Drives a mower's generator from its engine.

- The engine's pulley has a pitch diameter of 100 mm and turns at 3,200 rpm. The generator needs 4,000 rpm and takes 5 Nm.
- Belt: section A, 13 x 8 mm, with its pitch line 3.3 mm below its top.
- Datum: the shoulder of the generator's shaft. Below it the shaft is 17 mm across and 19 mm long, with a parallel key of 5 x 5 x 16 sunk 3 mm deep. An M6 bolt with a 25 mm washer goes into its end and must clamp the pulley.
- The belt runs 10 mm from the datum.
- The generator is lifted out through a 92 mm hole with the pulley on it.
- Some dust and damp get in; the belt may slip when wet.
- One a machine, 400 a year.

The speeds fix the pitch diameter: 100 x 3,200 / 4,000 = 80 mm. With 3.3 mm above the pitch line the pulley is 86.6 mm across, and it passes the 92 mm hole with 2.7 mm all round.

It is 20 mm wide, with the groove in the middle, so the belt runs 10 mm from the shoulder. The shaft ends 1 mm inside the bore, and the washer presses on the pulley and not on the shaft.

The groove has 34 degrees, the standard angle for a section A pulley this small, because the belt's flanks close to that angle as it bends. It is 12.5 mm deep, which leaves 4.5 mm under the belt, so the belt wedges on its flanks.

I turn it from C45 bar, broach the keyway and blacken it. Aluminium would be lighter, but a slipping, dusty belt wears it faster. The key carries 5 / 0.0085 = 588 N on 11 x 2 mm, or 27 MPa.

The model, in build123d:

```python
"""Generator pulley, about the middle of its groove; the shoulder of the generator's shaft lies on z = 10."""

import math
from build123d import *

GENERATOR_PULLEY_D = 80
PULLEY_W = 20
PULLEY_CHAMFER = 0.6
BELT_W = 13
BELT_PITCH_H = 3.3
GROOVE_DEPTH, GROOVE_ANGLE = 12.5, 34  # ISO 4183 for pulleys up to 118, on which the belt's flanks close to this angle
GENERATOR_SHAFT_D = 17
KEYS = {"sprocket": (6, 6, 32, 3.5, 2.8), "crank": (8, 7, 50, 4, 3.3), "generator": (5, 5, 16, 3, 2.3)}  # DIN 6885 A: b, h, l, t1, t2


def tan(degrees):
    return math.tan(math.radians(degrees))


def rounded(corners):
    """A polygon of corners (x, y) or (x, y, radius)."""
    with BuildSketch() as sketch:
        Polygon(*[c[:2] for c in corners], align=None)
        for x, y, radius in [c for c in corners if len(c) == 3 and c[2]]:
            fillet(sketch.vertices().sort_by_distance((x, y, 0))[0], radius)
    return sketch.sketch


def both_ways(half):
    """The corners of an outline that is symmetric about its x axis."""
    return half + [(c[0], -c[1], *c[2:]) for c in reversed(half)]


def turned(profile):
    """A solid of revolution about z, from corners (r, z) or (r, z, radius)."""
    with BuildPart() as part:
        revolve(Plane.XZ * rounded(profile), Axis.Z)
    return part.part


def keyway(d, key):
    """The broached slot of a hub, along +x from its axis."""
    with BuildSketch() as sketch:
        Rectangle(d / 2 + KEYS[key][4], KEYS[key][0], align=(Align.MIN, Align.CENTER))
    return sketch.sketch


pitch_d = GENERATOR_PULLEY_D
bore = GENERATOR_SHAFT_D
key = "generator"

r, half, edge = pitch_d / 2 + BELT_PITCH_H, PULLEY_W / 2, PULLEY_CHAMFER
with BuildPart() as part:
    add(turned(both_ways([(bore / 2, half - edge), (bore / 2 + edge, half), (r - edge, half), (r, half - edge), (r, BELT_W / 2),
                          (r - GROOVE_DEPTH, BELT_W / 2 - GROOVE_DEPTH * tan(GROOVE_ANGLE / 2))])))
    extrude(keyway(bore, key), half, both=True, mode=Mode.SUBTRACT)

result = part.part
```
